- Seat for the single bearing in a glass-filled nylon wheel of a tracked cart.
- The nylon hub, 22 mm long and 55 mm in diameter, is moulded round this part; a rubber tyre is then cured on hot.
- Bearing: 6004, 42 mm outside, 12 mm wide, pressed in afterwards. Its outer ring turns with the wheel and must stay tight up to 60 °C. It begins 4 mm from the hub's end that faces the frame.
- An internal circlip, DIN 472 for a 42 mm bore, holds it from the other side.
- Loads on one wheel: 1,950 N radially, 900 N sideways when the cart skids round.
- Water and mud.
- 800 a year.

Nylon swells in the wet and creeps under a press fit, and the tyre's cure would heat a bare seat. A metal sleeve keeps the bearing's grip out of the plastic.

I turn it from 6061-T6 and bore the seat to 41.95 mm, 0.05 mm under the ring's 42 mm, with limits of 41.945 and 41.960 mm. At 60 °C the aluminium outgrows the steel by about 0.019 mm. A bore only 0.03 mm under would then keep 0.011 mm of grip on a full-size ring, but none on one at the bottom of its 0.011 mm tolerance. The widest bore that I allow leaves even that ring 0.010 mm at 60 °C. The tighter fit can take about 0.014 mm of the bearing's play, so the bearing must be a C3. The bore needs that close tolerance, and the grip at 60 °C is to be tested.

A lip with a 36 mm bore and 4 mm of length stops the bearing on the frame side. The circlip's groove, 44.5 mm in diameter and 1.85 mm wide, starts right behind the ring at 16 mm.

Outside, the sleeve is 48 mm, which leaves 3 mm of wall. A groove 4 mm wide and 0.7 mm deep locks it in the nylon: 900 N on 104 mm² is 9 MPa. A plain round outside could turn once the nylon swells, so the first 8 mm, from the frame end, get a straight knurl of 1 mm pitch, rolled before the seat is bored. A note on the drawing calls for it; the program leaves the outside smooth. The locking groove sits at 8 to 12 mm, away from the circlip's groove, so the two never thin the same wall. The length equals the hub's 22 mm.

The part in build123d (millimetres):

```python
"""Bearing sleeve. A metal seat, which keeps its grip on the bearing when the nylon swells or creeps."""

from build123d import *

LEAD_IN = 0.5
WHEEL_HUB_L = 22
WHEEL_LIP_D = 36
WHEEL_LIP_T = 4
SLEEVE_OUTSIDE, KEY_GROOVE_D, KEY_GROOVE_AT, KEY_GROOVE_W = 48, 46.6, 8, 4  # the bearing sleeve in each wheel; by note, a straight knurl of 1 mm pitch up to the groove
WHEEL_BEARING = (20, 27, 42, 12)  # 6004-2RS: bore, inner ring, outside, width
WHEEL_SEAT_D = WHEEL_BEARING[2] - 0.05  # the outer ring turns, so it is the tight one; limits 41.945 to 41.960
CIRCLIP_D = 44.5
CIRCLIP_GROOVE_W = 1.85
SLEEVE_KEY = [(SLEEVE_OUTSIDE, WHEEL_HUB_L), (SLEEVE_OUTSIDE, KEY_GROOVE_AT + KEY_GROOVE_W), (KEY_GROOVE_D, KEY_GROOVE_AT + KEY_GROOVE_W),
              (KEY_GROOVE_D, KEY_GROOVE_AT), (SLEEVE_OUTSIDE, KEY_GROOVE_AT), (SLEEVE_OUTSIDE, 0)]
GROOVE_AT = WHEEL_LIP_T + WHEEL_BEARING[3]
WHEEL_BORE = [(WHEEL_SEAT_D, WHEEL_HUB_L, LEAD_IN), (WHEEL_SEAT_D, GROOVE_AT + CIRCLIP_GROOVE_W), (CIRCLIP_D, GROOVE_AT + CIRCLIP_GROOVE_W),
              (CIRCLIP_D, GROOVE_AT), (WHEEL_SEAT_D, GROOVE_AT), (WHEEL_SEAT_D, WHEEL_LIP_T), (WHEEL_LIP_D, WHEEL_LIP_T), (WHEEL_LIP_D, 0)]
outline = WHEEL_BORE + SLEEVE_KEY[::-1]

with BuildPart() as part:
    with BuildSketch(Plane.XZ) as section:
        with BuildLine():
            Polyline([(d / 2, z) for d, z, *_ in outline], close=True)
        make_face()
        for d, z, *edge in outline:
            if edge:
                chamfer(section.vertices().sort_by_distance((d / 2, z, 0))[0], edge[0])
    revolve(axis=Axis.Z)

result = part.part
```
